A floor robot's range finder looks out through this part, which also closes the front below the bumper and holds the range finder's board. Take x from the centre plane, z from the floor, and distance forward from the board's front face. The board carries two sound cans, 10 mm across and 7 long, at x ±13.7, z 19.3, and has screw holes at x ±24, z 13.3. Two 2.2 mm screws come up from the chassis at x ±24, 10.5 forward; the part stands there at z 10, and they reach 6.5 mm into it. The chassis' floor, from z 7 to 9, ends 14.9 forward. The bumper has an opening that narrows from 57 mm at z 5 to 42.6 at its top, z 26.5. Beside the opening, nothing may stand more than 17.5 forward. Yearly need: 20,000.

One ABS moulding does all three jobs. Its plate is 53 × 19.2 × 1.6 mm with its front 17 mm ahead of the board, half a millimetre short of the bumper's reach.

The two tubes run through the plate. In front they stand out to 20.5 mm, inside the bumper's opening. Behind, they end 3 mm from the board and so take in the last 4 mm of each can. The bore widens from 10.4 mm at the can to 10.9 at the mouth, which is also the draft for the core.

Two blocks behind the plate take the upright chassis screws, and a post on each carries the board. The upright holes lie across the mould's pull, so one slide draws both. The tube mouths are rounded by 0.4 mm, and a groove 0.3 mm deep crosses the front at z 9.6.

The part in OpenSCAD (millimetres):

```openscad
// Nose panel. Forward is -y, and the board's front face lies at y = -60; x and z are the brief's.

$fn = 96;
eps = 0.01;

SIDES = [1, -1];  // left, right
DRAFT = 1;
SMALL_PILOT = 1.7;
SMALL_BOSS = 4.5;
FLOOR_Z = 7;
FLOOR_TOP = 9;
NOSE_Y = -77;
NOSE_T = 1.6;
NOSE_W = 53;
NOSE_Z = [FLOOR_Z, 26.2];
NOSE_SEAM = [9.6, 0.3];
NOSE_CORNER = 1.5;
TUBE_AT = [13.7, 19.3];
TUBE_D = 14;
TUBE_BORE = 10.8;
TUBE_MOUTH = -80.5;
TUBE_BACK = -63;
TUBE_ROUND = 0.4;
BORE_DRAFT = 0.85;
NOSE_SCREW = [24, -70.5];
FRONT_SCREW = [24, 13.3];
THIN_BOARD = 1;
FRONT_Y = -60;

NOSE_FOOT = FLOOR_TOP + THIN_BOARD;
NOSE_BLOCK_TOP = 2 * FRONT_SCREW[1] - NOSE_FOOT;
back = NOSE_Y + NOSE_T;
block_back = NOSE_SCREW[1] + 3.2;

function lean(height, degrees = DRAFT) = abs(height) * tan(degrees);

// Rounded edge of the tube's mouth, from its drafted wall to its end face; way is 1 outside, -1 in the bore.
function mouth_edge(r, way, draft) =
    let (c = [r - way * TUBE_ROUND * (1 - sin(draft)) / cos(draft), -TUBE_MOUTH - TUBE_ROUND])
    [for (i = [0 : 24])
        let (a = draft + (90 - draft) * i / 24)
        c + TUBE_ROUND * [way * cos(a), sin(a)]];

// Each point on the left and on the right.
module both(p) {
    for (side = SIDES) translate([side * p[0], p[1], 0]) children();
}

// Its y is the product's z, and its z runs forward.
module along_y() {
    rotate([90, 0, 0]) children();
}

// A drafted boss from the height root back to the height tip, where it is d across.
module post(root, tip, d, draft = 0.9) {
    translate([0, 0, tip])
        cylinder(h = root - tip, r1 = d / 2, r2 = d / 2 + lean(root - tip, draft));
}

// A drafted rib with the rectangle size at its tip.
module rib(size, root, tip, draft = DRAFT) {
    g = 2 * lean(root - tip, draft);
    translate([0, 0, tip])
        linear_extrude(height = root - tip, scale = [(size[0] + g) / size[0], (size[1] + g) / size[1]])
            square(size, center = true);
}

module panel() {
    translate([0, (NOSE_Z[0] + NOSE_Z[1]) / 2, -back])
        linear_extrude(height = NOSE_T)
            offset(r = NOSE_CORNER)
                square([NOSE_W - 2 * NOSE_CORNER, NOSE_Z[1] - NOSE_Z[0] - 2 * NOSE_CORNER], center = true);
}

module tube_front() {
    r = (TUBE_D - 0.3) / 2;
    root = -NOSE_Y - eps;
    rotate_extrude()
        polygon(concat(
            [[0, root], [r + lean(-TUBE_MOUTH - root), root]],
            mouth_edge(r, 1, DRAFT),
            [[0, -TUBE_MOUTH]]));
}

module tube_bore() {
    r = (TUBE_BORE - 0.4) / 2;
    edge = mouth_edge(r + lean(TUBE_BACK - TUBE_MOUTH, BORE_DRAFT), -1, BORE_DRAFT);
    end = edge[len(edge) - 1];
    rotate_extrude()
        polygon(concat(
            [[0, -TUBE_BACK - eps], [r, -TUBE_BACK - eps], [r, -TUBE_BACK]],
            edge,
            [[end[0], -TUBE_MOUTH + eps], [0, -TUBE_MOUTH + eps]]));
}

module nose_pilot() {
    r = SMALL_PILOT / 2;
    mouth = NOSE_FOOT - 0.05;
    end = NOSE_BLOCK_TOP + 0.1;
    rotate_extrude()
        polygon([[0, NOSE_FOOT - 1], [r + 0.3, NOSE_FOOT - 1], [r + 0.3, mouth],
                 [r, mouth + 0.3], [r, end], [0, end]]);
}

// Drafted hole for a thread-forming screw.
module front_pilot() {
    r = (SMALL_PILOT + 0.1) / 2;
    lead = 0.25;
    depth = 6.2;
    mouth = -FRONT_Y;
    rotate_extrude()
        polygon([[0, mouth - eps], [r + lead, mouth - eps], [r + lead, mouth], [r, mouth + lead],
                 [r - lean(depth, 0.8), mouth + depth], [0, mouth + depth]]);
}

difference() {
    along_y() {
        panel();
        both(TUBE_AT) {
            tube_front();
            post(-back + eps, -TUBE_BACK, TUBE_BORE + 2.2);
        }
        both([NOSE_SCREW[0], (NOSE_FOOT + 0.05 + NOSE_BLOCK_TOP) / 2])
            rib([SMALL_BOSS + 0.1, NOSE_BLOCK_TOP - NOSE_FOOT - 0.05], -back + eps, -block_back, 0.8);
        both(FRONT_SCREW)
            post(-block_back + eps, -FRONT_Y, SMALL_BOSS - 0.1, 0.55);
    }
    along_y() {
        both(TUBE_AT) tube_bore();
        both(FRONT_SCREW) front_pilot();
    }
    translate([-NOSE_W, NOSE_Y - eps, NOSE_SEAM[0]])
        cube([2 * NOSE_W, NOSE_SEAM[1] + eps, NOSE_SEAM[1]]);
    both(NOSE_SCREW) nose_pilot();
}
```
